Clear acrylic tips close both ends of a robot's head, and their front and rear edges want a coloured moulding to finish them and take scuffs. The edge is a rounded nose of about 11 mm radius in a fore-and-aft section; as the edge slants, its radius square to the edge is 17 mm at the inner end and 23 mm at the outer. Along a chord of 198 mm it bows outward by 4.6 mm in the middle. All four edges are alike. The moulding must follow the nose closely, leave most of the tip clear for the light inside, and survive rain and cleaning. It carries no load. Eight are needed each year.

The back has to match a surface curved both ways, so the part is sintered in PA12 and its back is cut to the tip's own skin with 0.15 mm for adhesive. With no load to carry, it is only bonded.

The bar is 188 mm long, which leaves 5 mm of the chord free at each end. It is 8 mm wide, so it covers little of the lamp's light, and its front is bowed much like the edge, so that it stands 2.8 to 3.3 mm proud. An 11 mm boss at each end finishes the bar and stands about 5 mm off the tip, where it meets a scuff before the acrylic does. One shape serves all four edges. It is painted after sintering.

The model, in FreeCAD:

```python
"""Tip trim. A bar along the edge of the clear tip, with a boss at each end.
The origin is the middle of the edge's chord, moved 0.15 outward for the adhesive; x runs along the chord to the tip's outer end, z out of the edge.
The back fits only with that end outward."""

import math
import FreeCAD as App
import Part
from FreeCAD import Vector

TRIM_H, TRIM_BASE, TRIM_T, TRIM_END, TRIM_GLUE = 14, 3, 5, 5, 0.15
TIP_TRIM_X = (395, 505)
TIP_TRIM_H = 8
HEAD_Y, BROW_Z, NOSE_R = 12, 1193, 11
TIP_X, END_X = 391, 512
TIP_ROWS = [(TIP_X, 208, 65, 61), (END_X, 26, 13, 13)]
TIP_BULGE = 0.22


def rod(d, z0, z1, at=(0, 0)):
    return Part.makeCylinder(d / 2, z1 - z0, Vector(*at, z0))


def brow(half, height):
    """From the front edge over the top to the rear: a round nose, a flat arc, a round tail."""
    run = half - NOSE_R
    big = (run**2 + height**2 - NOSE_R**2) / (2 * (height - NOSE_R))
    turn = math.asin(run / (big - NOSE_R))
    nose = [(-run - NOSE_R * math.sin(a), NOSE_R * math.cos(a)) for a in (math.pi / 2 + (turn - math.pi / 2) * k / 3 for k in range(3))]
    arc = [(-big * math.sin(turn * f), height - big + big * math.cos(turn * f)) for f in (1, 0.98, 0.94, 0.86, 0.7, 0.5, 0.25)]
    return [*nose, *arc, (0, height), *[(-y, z) for y, z in (nose + arc)[::-1]]]


def head_section(rows, f):
    _, half, up, down = [u + (v - u) * f for u, v in zip(*rows)]
    points = brow(half, up) + [(-y, -z) for y, z in brow(half, down)[1:-1]]
    return [(HEAD_Y + y, BROW_Z + z) for y, z in points]


def share(rows, x):
    return (x - rows[0][0]) / (rows[1][0] - rows[0][0])


def tip_skin(x):
    f = share(TIP_ROWS, x)
    return head_section(TIP_ROWS, f - TIP_BULGE * f * (1 - f))


def spline(x, row, steps):
    edge = Part.BSplineCurve()
    edge.interpolate(Points=[Vector(x, *p) for p in row], PeriodicFlag=True, Parameters=steps)
    return edge


def section(skin, x, wall, like):
    """The skin's section at x as a spline, a wall's thickness further in. Sections that are lofted together are spaced like one of them."""
    points, model = skin(x), skin(like)
    steps = [0.0]
    for p, q in zip(model, model[1:] + model[:1]):
        steps.append(steps[-1] + math.dist(p, q))
    path, moved = spline(x, points, steps), []
    for t, p, q in zip(steps, points, skin(x + wall)):
        along = path.getD1(t)[1]
        inward = Vector(along.z, -along.y, 0).normalize()
        depth = wall * math.hypot(1, inward.dot(Vector(p[0] - q[0], p[1] - q[1], 0)) / wall)
        moved.append((p[0] + inward.x * depth, p[1] + inward.y * depth))
    edge = spline(x, moved, steps)
    # the seam goes to the rear, clear of the trim
    edge.setOrigin(len(points) // 2 + 1)
    return Part.Wire([edge.toShape()])


def form(skin, x0, x1, wall, count):
    """The solid inside a skin from x0 to x1."""
    sections = [section(skin, x0 + (x1 - x0) * k / (count - 1), wall, (x0 + x1) / 2) for k in range(count)]
    return Part.makeLoft(sections, True, False, False, 8)


def nose_at(skin, x):
    return Vector(x, *skin(x)[0])


def nose_place(skin, x0, x1):
    """Where a trim lies on the front edge of a pod or a tip, and its length."""
    a, b = nose_at(skin, x0), nose_at(skin, x1)
    up = Vector(0, 0, 1)
    out = (b - a).cross(up).normalize()
    turn = App.Rotation(up.cross(out), up, out, "ZXY")
    return App.Placement((a + b) * 0.5 + out * TRIM_GLUE, turn), round((b - a).Length) - 2 * TRIM_END


def bow(r, crest):
    """A cylinder along y whose top lies at that height."""
    return Part.makeCylinder(r, 2 * TRIM_H, Vector(0, -TRIM_H, crest - r), Vector(0, 1, 0))


place, length = nose_place(tip_skin, *TIP_TRIM_X)
rise = (nose_at(tip_skin, sum(TIP_TRIM_X) / 2) - place.Base).dot(place.Rotation.multVec(Vector(0, 0, 1)))

trim = Part.makeBox(length, TIP_TRIM_H, rise + TRIM_T + 2, Vector(-length / 2, -TIP_TRIM_H / 2, -2))
trim = trim.makeFillet(3, [e for e in trim.Edges if e.BoundBox.ZLength > 1])
trim = trim.common(bow((length / 2 + TRIM_END) ** 2 / (2 * rise), rise + TRIM_BASE))
bosses = [rod(TIP_TRIM_H + 3, -2, TRIM_T + 1, (x, 0)) for x in (-(length - 12) / 2, (length - 12) / 2)]
trim = trim.fuse(bosses).removeSplitter()

tip = form(tip_skin, TIP_X, END_X - 1.5, -TRIM_GLUE, 6)
tip.Placement = place.inverse()

result = trim.cut(tip)
Part.show(result)
```
